What the hinge at the root of a robotic finger needs from its pin:
- Joins a plastic fork to a metal block and lets the finger swing 90°. Datum: middle of the hinge, x along its axis.
- Block: 10 mm wide, with two bronze bushes of 2.5 mm bore, each 1.8 mm long, flush with its sides. A spring arbor of 2.6 mm bore sits between them.
- Fork: PA12 cheeks from x ±5.2 to the finger's skin at ±10, bored 2.5 mm right through. The -x cheek may be opened to 3.5 mm outside x -6.8, with a cone from there down to the 2.5 mm bore at x -6.5.
- The pin must not turn or creep in the fork, nor stand out of the finger. It must come out for repair.
- Load: 150 N across it in a grip; a 40 N side knock on the fingertip, 68 mm away, puts 330 N on each bush.
- Dry rooms; 400 a year.

The pin turns with the plastic fork and runs in the bronze bushes, so it needs a hard, smooth shank and a firm hold in one cheek. It is turned from 420 stainless, hardened, and ground to 2.47 mm, which gives 0.03 mm of running clearance. The pin lies in each cheek from 5.2 to 9 mm out, so in the side knock the cheek's force acts about 7.1 mm out and is 40 x 68 / 14.2 = 190 N. It shears the pin at 190 / 4.8 = 40 MPa, little for this steel, but bends it harder. It acts 3 mm beyond the middle of the bush, and gives 190 x 3 / 1.48 = 390 MPa, under a third of the 1300 MPa or more at which hardened 420 yields.

A head 2.2 mm long is knurled to 3.59 mm and bites into the 3.5 mm bore of the -x cheek. A short cone under the head stops it at the right depth without a sharp shoulder in the plastic.

At 18 mm long the pin ends 1 mm below the skin on both sides. Its far end tapers, so that it finds the bushes and the arbor as it is pushed through. Since the far cheek is bored through, a punch from that side drives the pin out again.

The part in CadQuery (millimetres):

```python
"""Knuckle pin. Its axis is Z, from the head's outer end at z = 0; in the hinge that end lies at x = -9, and +Z points along +x."""

import cadquery as cq

LEAD_IN = 0.3
PIN_D = 2.5
KNUCKLE_PIN = 18
PIN_HEAD = (3.5, 2.2)
KNURL = 0.09
RUN = 0.03


def turned(profile):
    """A profile of radius and z, revolved about Z."""
    return cq.Workplane("XZ").polyline(profile).close().revolve(360, (0, 0), (0, 1))


def pin_profile(length, d=PIN_D - RUN):
    head = (PIN_HEAD[0] + KNURL) / 2
    return [(0, 0), (head, 0), (head, PIN_HEAD[1] - RUN), (d / 2, PIN_HEAD[1] + LEAD_IN), (d / 2, length - 0.7), (d / 2 - LEAD_IN, length), (0, length)]


profile = pin_profile(KNUCKLE_PIN)

result = turned(profile)
```
